This upright wall closes the left side of the load frame in a microplate heat sealer, and guides the drawer. x is left of the press axis, y back from it, z up from the bench.

- M4 threads in parts that end at x 74: tie bars (y −15, 72, z 32.5), deck (y −49, 0, 49, z 119), bridge (y −50, 0, 50, z 298)
- Rail block, 40 x 20 mm, centred at y −38, z 163, outer face at x 76.5; four M3 threads, 3 mm deep, at ±8 and ±7.5 mm; it must sit level
- Bezel brackets: M4 at y −54, z 42 and 245
- Case wall, inner face x 84: M3 fixings at y −54, z 140 and 280
- It stands on the floor at z 26.5
- The press pulls bridge and deck apart with 320 N, or 1,000 N in a stall, half of it here
- A 20 N hand push acts 132 mm ahead of the block
- Cooling air crosses at z 236 to 272
- 1,000 a year

A stall puts 500 N into this plate. Beside the upper window two 22 mm columns remain, less one 4.5 mm hole: 39.5 x 5 = 198 mm², or 2.5 MPa. Strength is no issue, so I choose light 6061-T6, laser-cut, then milled at the rail seat and anodised.

The seat sets the 5 mm thickness. It is a pocket 2.5 mm deep, and the 2.5 mm left under it lets a 5 mm long M3 screw reach 2.5 mm into the block's 3 mm threads. The pocket's lower edge, at z 153, holds the block level. Above the block 0.4 mm stays free. The pocket is 48 mm long with 3.5 mm corners, which leaves 41 mm of straight edge for the 40 mm block.

Two windows of 104 x 56 mm save about 0.15 kg, and the upper one lets the cooling air through. Their corners have a 10 mm radius. Two 4.2 mm holes take pressed-in standoffs for the case wall.

The model, in CadQuery:

```python
"""Left side plate.

y and z are the brief's. x starts at the outer face, 79 mm left of the press axis,
and runs right, so the rail block's pocket is in the inner face.
"""

import cadquery as cq


def grid(xs, ys):
    return [(x, y) for x in xs for y in ys]


def four(x, y, about=(0, 0)):
    return grid((about[0] - x, about[0] + x), (about[1] - y, about[1] + y))


BOSS_Y = 29
BOSS_ZS = (42, 245)
SHEET_T = 1.5
FOOT_H = 25
BASE_TOP = FOOT_H + SHEET_T
FRONT_SCREWS = grid([58], (140, 280))
PRESS_Y = 112
RAIL_Z = 163
BLOCK_Y = -38
BLOCK_W = 20
BLOCK_HOLES = four(8, 7.5)
BLOCK_SEAT = 2.5
BLOCK_SCREWS, BLOCK_POCKET, BLOCK_POCKET_R = four(*BLOCK_HOLES[-1], (BLOCK_Y, RAIL_Z)), (48, BLOCK_W + 0.4), 3.5
BLOCK_POCKET_RISE = (BLOCK_POCKET[1] - BLOCK_W) / 2
BAR = 12
SIDE_T = 5
SIDE_Y = (-66, 82)
DECK_Z = 114
BRIDGE_Z = 292
SLAB_T = 10
BRIDGE_T = 12
DECK_BOLTS = (-49, 0, 49)
BRIDGE_BOLTS = (-50, 0, 50)
TIE_YS = (-15, 72)
BRACKET_REACH = 29
BRIDGE_TOP = BRIDGE_Z + BRIDGE_T
CLEAR = {3: 3.4, 4: 4.5}
CLINCH_HOLE = {3: 4.2, 4: 5.4}


def block(w, l, x0, x1, at, r):
    return (
        cq.Workplane("YZ", origin=(x0, 0, 0))
        .pushPoints(at)
        .rect(w, l)
        .extrude(x1 - x0)
        .edges("|X")
        .fillet(r)
    )


def holes(d, at):
    return cq.Workplane("YZ").pushPoints(at).circle(d / 2).extrude(SIDE_T)


def frame_bolts():
    return grid(TIE_YS, [BASE_TOP + BAR / 2]) + grid(DECK_BOLTS, [DECK_Z + SLAB_T / 2]) + grid(BRIDGE_BOLTS, [BRIDGE_Z + BRIDGE_T / 2])


def bracket_bolts():
    return grid([BOSS_Y + BRACKET_REACH - PRESS_Y], BOSS_ZS)


length, middle = SIDE_Y[1] - SIDE_Y[0], sum(SIDE_Y) / 2

plate = block(length, BRIDGE_TOP + 3 - BASE_TOP, 0, SIDE_T, [(middle, (BRIDGE_TOP + 3 + BASE_TOP) / 2)], 3)
windows = block(length - 44, 56, 0, SIDE_T, grid([middle], (78, 242)), 10)
# its lower edge holds the rail block level
pocket = block(*BLOCK_POCKET, SIDE_T - BLOCK_SEAT, SIDE_T, [(BLOCK_Y, RAIL_Z + BLOCK_POCKET_RISE)], BLOCK_POCKET_R)

result = (
    plate
    .cut(windows)
    .cut(holes(CLEAR[4], frame_bolts() + bracket_bolts()))
    .cut(pocket)
    .cut(holes(CLEAR[3], BLOCK_SCREWS))
    .cut(holes(CLINCH_HOLE[3], [(y - PRESS_Y, z) for y, z in FRONT_SCREWS]))
)
```
